Under a ball screw carriage lies a 4 mm steel tube that brings the balls back to the start of the nut. Something must hold it up in its slot with at least 20 N, take up the scatter in its height, and come off easily, since fitters remove the tube to change the balls. The tube's lowest line stands 0.15 mm proud of the floor of a pocket, 8 x 25.4 with 2 mm corners and 1.55 deep. Two M2.5 threads lie in that floor, 19 mm apart, one each side of the tube, and take button-head screws 4.7 across and 1.4 high. The rail passes 1 mm below the pocket's rim. One per stage, 2,000 a year, in grease.

A flat leaf does this with no forming at all. Screwed down on both sides, it bends over the proud tube and becomes the spring.

Between the screw heads 19 - 4.7 = 14.3 mm is free. A leaf 6 wide and 0.3 thick, pushed up 0.15, gives 192 x 193,000 x 0.0135 x 0.15 / 14.3³ = 26 N. The bending stress is about 510 MPa, which soft sheet would not spring back from, so it is cut from hard 301 strip.

At 24 x 6 with 2 mm corners it drops into the pocket with room all round. Leaf and heads together are 1.7 high, which leaves about 0.85 to the rail.

The 2.7 holes are plain and the leaf is the same both ways up, so it cannot be fitted wrongly.

CAD program (CadQuery, mm):

```python
"""Tube clamp. From z = 0 up, its length along Y"""

import cadquery as cq

CLEAR = {2: 2.2, 2.5: 2.7, 3: 3.4, 5: 5.5}  # clearance holes
CLAMP_L, CLAMP_W, CLAMP_T, CLAMP_SCREW_Y = 24, 6, 0.3, 9.5
CLAMP_POCKET_R = 2

clamp = (
    cq.Workplane("XY")
    .rect(CLAMP_W, CLAMP_L)
    .extrude(CLAMP_T)
    .edges("|Z")
    .fillet(CLAMP_POCKET_R)
    .faces(">Z")
    .workplane(origin=(0, 0, CLAMP_T))
    .pushPoints([(0, -CLAMP_SCREW_Y), (0, CLAMP_SCREW_Y)])
    .hole(CLEAR[2.5])
)

result = clamp
```
